On the left leg of a powered brace, this part holds the shin pad. It reaches from a steel arm outside the leg to the front of the shin.

Datum: the arm's flat outer face for sideways sizes, the knee axis for heights, and the knee-to-ankle line for forward sizes. The arm has two M8 threads, 228 and 255 mm below the knee and 40 forward; the upper takes a hand knob. The pad's two M5 screws lie 130 mm inward, 157 and 182 below the knee. They draw the pad's spacers, 16 mm across, against your part at 81 forward.

The pad must be adjustable 12 mm forward and back from there. The knee drive loads it with up to 570 N, forward or back, 199 mm below the knee and 130 inward. No sharp edges near the patient's other leg. 200 a year.

The part is an L seen from above: a leaf on the arm's outer face, and a bar across the shin. One fold in 10 mm 5052-H32 makes both, with no weld in the loaded corner. The bend is 15 mm inside, 1.5 times the thickness, because thick sheet of this temper cracks on a tight one.

The bar is 65 mm tall and ends 50 mm beyond the pad's screws, with corners rounded to 10 mm. Below it the leaf narrows to a neck 40 mm wide that runs down to the M8 threads. The load lies 135 mm from the leaf's middle and twists this neck with 570 × 0.135 = 77 N m. That makes about 68 MPa of shear, equal to 118 MPa in tension, against a yield near 190. The rows of holes leave less metal, so a load test must prove them. A 10 mm radius eases the corner under the bar.

Rounded corners alone would leave square edges along the bar's faces and round its end, where the patient's other leg can touch them. These edges are all rounded to 2 mm, and the rounding runs on round the leaf.

Three pairs of 8.2 mm holes, 12 mm apart, give the setting. All holes are drilled after folding, so that errors of the bend don't shift them.

CAD program (CadQuery, mm):

```python
"""Left shin bracket.

x runs up from the knee axis, y forward from the knee-to-ankle line, and z outward from the middle of the frame; the arm's outer face is z = 278.
"""

import cadquery as cq

LINK_T = 12
JOINT_SPAN = 42
THIGH_X = 214
KNEE_FACE = THIGH_X + LINK_T
SHANK_PLATE_X = KNEE_FACE + JOINT_SPAN
SLOT_W = 8.2
SHIN_HOLES_U, SHIN_HOLES_V, SHIN_STEP, SHIN_T, SHIN_BAR_U, SHIN_BAR_END = (-255, -228), 40, 12, 10, (-202, -137), 98
SHIN_X, SHIN_SCREWS_U, SHIN_ARM_T = 148, (-182, -157), 10
SHELL_T = 3
LINER_T = 8
SHIN_PAD_V = 45
SHIN_SPACER = 25
SHIN_FRONT = SHIN_PAD_V + LINER_T + SHELL_T + SHIN_SPACER + SHIN_T
CLEAR = {3: 3.4, 4: 4.5, 5: 5.5, 6: 6.6, 8: 9, 12: 13}

SHIN_BRACKET_X = SHANK_PLATE_X + SHIN_ARM_T

out, bend, (low, high) = SHIN_BRACKET_X + SHIN_T, 2.5 * SHIN_T, SHIN_BAR_U
heel, foot, rear = SHIN_HOLES_V + SHIN_STEP + 8, SHIN_HOLES_U[0] - 11, SHIN_HOLES_V - SHIN_STEP - 8

# The edge view of the bent bar, sketched in (y, z)
bracket = (
    cq.Workplane("YZ", origin=(foot, 0, 0))
    .moveTo(SHIN_FRONT, SHIN_BAR_END)
    .lineTo(SHIN_FRONT, out - bend)
    .tangentArcPoint((SHIN_FRONT - bend, out), relative=False)
    .lineTo(rear, out)
    .lineTo(rear, out - SHIN_T)
    .lineTo(SHIN_FRONT - bend, out - SHIN_T)
    .tangentArcPoint((SHIN_FRONT - SHIN_T, out - bend), relative=False)
    .lineTo(SHIN_FRONT - SHIN_T, SHIN_BAR_END)
    .close()
    .extrude(high - foot)
)

# The outline seen along z, with its corner radii
corners = [(low, heel, SHIN_T), (foot, heel, 6), (foot, rear, 6), (low, rear, 20), (high, rear + 14, 10)]
outline = (
    cq.Workplane("XY")
    .polyline([(high, SHIN_FRONT + 1), (low, SHIN_FRONT + 1)] + [(x, y) for x, y, r in corners])
    .close()
    .extrude(out)
)
for x, y, r in corners:
    outline = outline.edges(cq.selectors.NearestToPointSelector((x, y, out / 2))).fillet(r)

bracket = bracket.intersect(outline)
bracket = bracket.faces("<Z").edges("|Y").fillet(10)
bracket = bracket.faces("<Z").edges("|X").fillet(2)  # from the bar's end it follows the smooth outline round both faces

arm_holes = (
    cq.Workplane("XY")
    .pushPoints([(u, SHIN_HOLES_V + k * SHIN_STEP) for u in SHIN_HOLES_U for k in (-1, 0, 1)])
    .circle(SLOT_W / 2)
    .extrude(out)
)
screw_holes = (
    cq.Workplane("XZ")
    .pushPoints([(u, SHIN_X) for u in SHIN_SCREWS_U])
    .circle(CLEAR[5] / 2)
    .extrude(-SHIN_FRONT)
)

result = bracket.cut(arm_holes).cut(screw_holes)
```
